Needed: the middle body of a robot servo motor, which holds the stator, takes its heat and joins two end shields. Datum: rear face and axis.

- The shields stand 159 mm apart. Each enters with a spigot 100.96 x 6 and an O-ring, and has a 3 mm dowel at (0, −55.5) that projects 4.
- Stator stack: steel, 100.18 outside, 110 long, from 32 to 142; inserted from the rear. It must stay tight with the housing at 110 °C and the stack at 120 °C, under 30 N m.
- Winding ends and insulation: up to 95 mm across.
- Four M5 tie screws pass at (50, 28) and each quarter turn; together they press with up to 33 kN.
- Four M8 screws with 13 mm heads lie ahead of the front face at (±46, ±46). A long key must reach them from behind.
- Room: 68 mm from the axis.
- Dust and splashes outside. 8,000 a year.

Everything outside the bores is the same along the length, so this is an extrusion in 6063-T6, sawn and bored from both ends. It conducts heat well and extrudes readily in hollow sections.

The section is a cross, 120 mm across flats with arms 72 mm wide, which leaves 3.5 mm beside each M8 head. At the R6 notch root the wall over the stack is 3.4 mm. Eight channels lighten the arms, and four of them take the tie screws without drilling.

The stack sits in a 100 H7 bore with 0.145 to 0.18 mm of grip. Heated to 200 °C, the housing opens by 0.41 mm. At running temperature it loses about 0.09 mm, so the loosest pair keeps about 0.06 mm. A 1 mm shoulder at 142 mm stops the stack, with a short relief before it. Registers of 101 mm, 6.5 mm deep, take the spigots and have tapered mouths for the O-rings. The dowels enter drilled 3.1 mm holes.

CAD program (build123d, mm):

```python
"""Stator housing."""

import functools
import math
from build123d import *

SIDE, ARM, FLAT, NOTCH_R = 120, 72, 62, 6
HALF = SIDE / 2
EDGE_DROP = 2.5
CHANNEL_FROM = 14
FRONT_L = 24
HOUSING_L = 159
HOUSING_AT = -FRONT_L - HOUSING_L
WALL = 3
CHANNEL_R = 2.3
REGISTER_D = 101
REGISTER_L = 6.5
DOWEL = (0, -55.5)
DOWEL_HOLE = 3.1
DOWEL_HOLE_DEPTH = 5
SHEET, SHEETS, STACK_AT = 0.5, 220, -151
STACK_L = SHEET * SHEETS
STATOR_D = 100
HOUSING_BORE = 98


def lean(depth, angle):
    return abs(depth) * math.tan(math.radians(angle))


def four(point):
    """A point and its three fellows, a quarter turn apart."""
    x, y = point
    return [(x, y), (-y, x), (-x, -y), (y, -x)]


def outline(corners, plane=Plane.XY):
    """A sketch through corners (u, v), or (u, v, radius) where they are rounded."""
    with BuildSketch(plane) as sketch:
        with BuildLine():
            Polyline([c[:2] for c in corners], close=True)
        make_face()
        for corner in corners:
            if len(corner) > 2:
                fillet(sketch.vertices().sort_by_distance(corner[:2])[0], corner[2])
    return sketch.sketch


def section(*corners):
    """A half section (radius, z), to be revolved about Z."""
    return outline(corners, Plane.XZ)


def all_round(quarter):
    """The rounded corners of one quarter, and the same in the other three."""
    return [(*four(p)[k], r) for k in range(4) for p, r in quarter]


def drilled(d, depth, drill=None):
    """Half section of a blind hole that goes down from z = 0; a tapped one runs on at the size of its drill."""
    if drill is None:
        return section((0, 1), (d / 2, 1), (d / 2, -depth), (0, -depth - lean(d / 2, 20)))
    end = depth + 2 * (d - drill)
    return section((0, 1), (d / 2, 1), (d / 2, -depth), (drill / 2, -depth), (drill / 2, -end), (0, -end - lean(drill / 2, 20)))


@functools.cache
def hole(d, depth, drill=None):
    with BuildPart() as cutter:
        revolve(drilled(d, depth, drill), Axis.Z)
    return cutter.part


def from_behind(points, z):
    return Locations(*[Location((x, y, z), (180, 0, 0)) for x, y in points])


def from_front(points, z):
    return Locations(*[(x, y, z) for x, y in points])


def bored(contour):
    """All that lies between a bore's contour and the axis."""
    return section(*contour, (0, contour[-1][1]), (0, contour[0][1]))


def arm_hollow(y0, y1, inside, wall, corner_r):
    """A hollow in the arm that points along X, between a round wall and the outer one."""
    with BuildSketch() as hollow:
        with Locations((HALF - wall, y0)):
            Rectangle(HALF / 2, y1 - y0, align=(Align.MAX, Align.MIN))
        Circle(inside, mode=Mode.SUBTRACT)
        fillet(hollow.vertices(), corner_r)
    return hollow.sketch


SHOULDER, SHOULDER_RELIEF = STACK_AT + STACK_L - HOUSING_AT, 2.5
HOUSING_REAR_BORE = [(REGISTER_D / 2 + 0.4, 0), (REGISTER_D / 2, 1.2), (REGISTER_D / 2, REGISTER_L), (STATOR_D / 2, REGISTER_L + 2), (STATOR_D / 2, SHOULDER - SHOULDER_RELIEF),
                     (STATOR_D / 2 + 0.4, SHOULDER - 1.2), (STATOR_D / 2 + 0.4, SHOULDER), (HOUSING_BORE / 2 - 0.5, SHOULDER)]
HOUSING_FRONT_BORE = [(REGISTER_D / 2 + 0.4, HOUSING_L), (REGISTER_D / 2, HOUSING_L - 1.2), (REGISTER_D / 2, HOUSING_L - REGISTER_L), (HOUSING_BORE / 2 - 0.5, HOUSING_L - REGISTER_L)]


@functools.cache
def housing_profile():
    """The extruded section. Four of its eight channels take the tie screws."""
    side, flat = ARM / 2, FLAT / 2
    quarter = [((HALF, flat), 1), ((HALF - EDGE_DROP, side), 1), ((side, side), NOTCH_R), ((side, HALF - EDGE_DROP), 1), ((flat, HALF), 1)]
    wall = WALL + 0.5
    with BuildSketch() as profile:
        add(outline(all_round(quarter)))
        Circle(HOUSING_BORE / 2, mode=Mode.SUBTRACT)
        with PolarLocations(0, 4):
            for y0, y1 in ((CHANNEL_FROM, side - wall), (wall - side, -CHANNEL_FROM)):
                add(arm_hollow(y0, y1, REGISTER_D / 2 + WALL, wall, CHANNEL_R), mode=Mode.SUBTRACT)
    return profile.sketch


with BuildPart() as housing:
    extrude(housing_profile(), HOUSING_L, dir=(0, 0, 1))
    revolve(bored(HOUSING_REAR_BORE), Axis.Z, mode=Mode.SUBTRACT)
    revolve(bored(HOUSING_FRONT_BORE), Axis.Z, mode=Mode.SUBTRACT)
    with from_behind([DOWEL], 0):
        add(hole(DOWEL_HOLE, DOWEL_HOLE_DEPTH), mode=Mode.SUBTRACT)
    with from_front([DOWEL], HOUSING_L):
        add(hole(DOWEL_HOLE, DOWEL_HOLE_DEPTH), mode=Mode.SUBTRACT)

result = housing.part
```
